Design the link between the shaft of a small fan rotor and the steel cup that carries its magnet. Measure heights in mm from the top face of the upper ball bearing.

- Bearing: inner ring 2.0 bore and 2.9 outside. The part presses on this ring alone with 2 N. The outer ring and a fixed tube, 6.6 outside, end at height 0.
- Shaft: its end is 2.02 in diameter, pressed in from below, and finishes at height 2.9.
- Cup: the floor lies at heights 2.0 to 2.5, with a 4.00 hole. It must be centred and permanently held. The magnet in it runs 0.3 from the stator.
- Driving torque goes from the cup straight to the impeller, so only bearing friction passes here.
- Plastic is later moulded over the top.
- 12,300 rpm, day and night.
- 600,000 parts a year are needed.

Any error between the shaft's hole and the cup's seat shows up in the 0.3 mm air gap. Bore, nose, neck and shoulder are therefore turned in one chucking. The material is C260 brass, ductile enough to be riveted over without cracking.

The nose is 2.7 mm across, inside the 2.9 mm inner ring, and widens to 6 mm over a height of 0.6 mm. This keeps it off the outer ring and the tube. The 2.00 mm bore grips the shaft by 0.02 mm.

At height 2.0 a shoulder 1 mm wide squares the cup's floor. The 4.02 mm neck is pressed through its hole with 0.02 mm of grip, which centres it. A press fit only 0.5 mm long could work loose, so the neck is cut about 0.6 mm longer than the floor is thick and staked into a head 4.8 mm across and 0.4 mm high. The head ends flush with the shaft.

CAD program (CadQuery, mm):

```python
"""Boss. Its nose bears on the upper inner ring; its neck is pressed into the yoke, which it centres, and staked over."""

import cadquery as cq

PRESS = 0.02
TUBE_TOP = 22
YOKE_T = 0.5
YOKE_TOP = 24.5
BOSS_D, BOSS_BORE, BOSS_NOSE_D, BOSS_NOSE = 6, 2, 2.7, 0.6
NECK_HOLE, STAKE_D, STAKE_H = 4, 4.8, 0.4
NECK_D = NECK_HOLE + PRESS


def turned(*profile):
    """A solid about z, from its (r, z) outline."""
    return cq.Workplane("XZ").polyline(profile).close().revolve(360, (0, 0, 0), (0, 1, 0))


TAIL_H = STAKE_H * (STAKE_D ** 2 - BOSS_BORE ** 2) / (NECK_D ** 2 - BOSS_BORE ** 2)  # the boss's neck over the yoke, before it is staked
staked = True

bore, neck, seat, top = BOSS_BORE / 2, NECK_D / 2, YOKE_TOP - YOKE_T - TUBE_TOP, YOKE_TOP - TUBE_TOP
head = [(neck, top), (STAKE_D / 2, top), (STAKE_D / 2, top + STAKE_H), (bore, top + STAKE_H)]
tail = [(neck, top + TAIL_H), (bore, top + TAIL_H)]

result = turned((bore, 0), (BOSS_NOSE_D / 2, 0), (BOSS_D / 2, BOSS_NOSE), (BOSS_D / 2, seat), (neck, seat), *(head if staked else tail))
```
